This is the left side plate of the arm that carries a heat press's upper head. The datum is the rear pivot, with a bush of 18 mm outside diameter; x runs forward and z up. A 12 mm link pin at (553, 50) pushes forward and 41° down with 3.5 kN. The pressing axis, at x = 564, returns 2.5 kN upward. A gas spring's M10 stud sits at (179, 7). An M8 screw at (578, 49) holds the spindle's nut. A magnet box is screwed on with M6 at (652, 61) and (682, 61), its floor's top at z = 40; a lid closes the nose at x = 709. A switch takes M3 at (661.5, 53) and (672, 53), and a conduit M16 at (373, 49). The arm opens 20° under a cover that starts at (208, 135) and rises forward at 43.3°. 400 a year.

The plate has to be stiff and thin, with accurate pivots, so I laser-cut it from 8 mm S355. The small holes are drilled, and some of them tapped. The 18 mm and 12 mm pivots are reamed in line after the arm is welded, since welding would shift them.

From a hub of 23 mm radius the outline steps up to a beam 46 mm high. This dog-leg lets the shoulder pass under the cover with about 4 mm to spare at 20°. Its narrowest part is about 33 mm. The link's forward pull of 2.65 kN acts there 37 mm off the pivot's line, which gives at most 98 Nm, or about 75 MPa with the direct pull.

Ahead of the pressing axis the lower edge steps up to z = 44, clear of the magnet box's floor and its inside bend. The nose has an M4 thread in its end for the lid.

The model, in OpenSCAD:

```openscad
/*
Left arm plate.

Drawn in the press's coordinates: x = 0 is the pressing axis, z = 0 the ground under the feet,
and the rear pivot, the brief's datum, lies at x = -564, z = 322. y = 0 is the middle of the plate.
*/

$fn = 96;
eps = 0.01;

PITCH = 0.7;  // ISO metric coarse, M4

function step(point, length, angle) = point + length * [cos(angle), sin(angle)];

ARM_PIVOT = [-564, 322];
TOP_PIVOT = [-257, 572];
CRANK = 168;
CRANK_ANGLE = -37.5;
LINK = 149;
SHORT_OF_STRAIGHT = 3.5;
KNEE = step(TOP_PIVOT, CRANK, CRANK_ANGLE);
PIN = step(KNEE, LINK, CRANK_ANGLE - SHORT_OF_STRAIGHT);
BORE = 16;
PIN_D = 12;
BUSH_T = 1;
PLATE_T = 8;
CONDUIT_THREAD = 16;
ARM_Z = [348, 394];
ARM_HUB_R = 23;
ARM_NOSE = 145;
ARM_STEP = [66, 366];
// the shoulder clears the cover when open
ARM_SHOULDER = -275;
ARM_NECK = -347;
ARM_HOLLOW = -285;
ARM_KEEL = -335;
ARM_FILLET = 15;
ARM_CONDUIT = [-191, 371];
BLOCK_SCREW = [14, 371];
BOX_SCREWS = [[88, 383], [118, 383]];
LID_SCREW_Z = 374;
LID_THREAD = 8;
SWITCH_SCREWS = [[97.5, 375], [108, 375]];
STRUT_HEAD = [-385, 329];

// Arc of radius r that rounds the corner b between its neighbours a and c.
function fillet(a, b, c, r) =
    let (
        u = (a - b) / norm(a - b),
        v = (c - b) / norm(c - b),
        half = acos(u * v) / 2,
        centre = b + (u + v) / norm(u + v) * r / sin(half),
        start = b + u * r / tan(half) - centre,
        from = atan2(start[1], start[0]),
        sweep = (cross(u, v) < 0 ? 1 : -1) * (180 - 2 * half),
        n = ceil($fn * abs(sweep) / 360)
    )
    [for (i = [0 : n]) step(centre, r, from + sweep * i / n)];

// Blind thread, with the tap drill three pitches deeper.
module tapped(d, depth, pitch) {
    translate([0, 0, -eps]) {
        cylinder(d = d, h = depth + eps);
        cylinder(d = d - pitch, h = depth + 3 * pitch + eps);
    }
}

module holes(points, d) {
    for (p = points)
        translate(p) circle(d = d);
}

module outline() {
    x = ARM_PIVOT[0];
    z = ARM_PIVOT[1];
    low = ARM_Z[0];
    high = ARM_Z[1];

    bottom = [x, z - ARM_HUB_R];
    keel = [ARM_KEEL, z - ARM_HUB_R];
    hollow = [ARM_HOLLOW, low];
    under_step = [ARM_STEP[0], low];
    nose_top = [ARM_NOSE, high];
    shoulder = [ARM_SHOULDER, high];
    neck = [ARM_NECK, z + ARM_HUB_R];
    top = [x, z + ARM_HUB_R];

    polygon(concat(
        [bottom],
        fillet(bottom, keel, hollow, ARM_FILLET),
        fillet(keel, hollow, under_step, ARM_FILLET),
        [under_step, ARM_STEP, [ARM_NOSE, ARM_STEP[1]], nose_top],
        fillet(nose_top, shoulder, neck, ARM_FILLET),
        fillet(shoulder, neck, top, ARM_FILLET),
        [top]
    ));
    translate(ARM_PIVOT) circle(r = ARM_HUB_R);
}

module plate() {
    difference() {
        rotate([90, 0, 0])
            linear_extrude(height = PLATE_T, center = true)
                difference() {
                    outline();
                    holes([ARM_PIVOT], BORE + 2 * BUSH_T);
                    holes([PIN], PIN_D);
                    holes([STRUT_HEAD], 10.5);
                    holes([BLOCK_SCREW], 9);
                    holes(BOX_SCREWS, 6);
                    holes([ARM_CONDUIT], CONDUIT_THREAD);
                    holes(SWITCH_SCREWS, 3);
                }

        translate([ARM_NOSE, 0, LID_SCREW_Z])
            rotate([0, -90, 0])
                tapped(4, LID_THREAD, PITCH);
    }
}

plate();
```
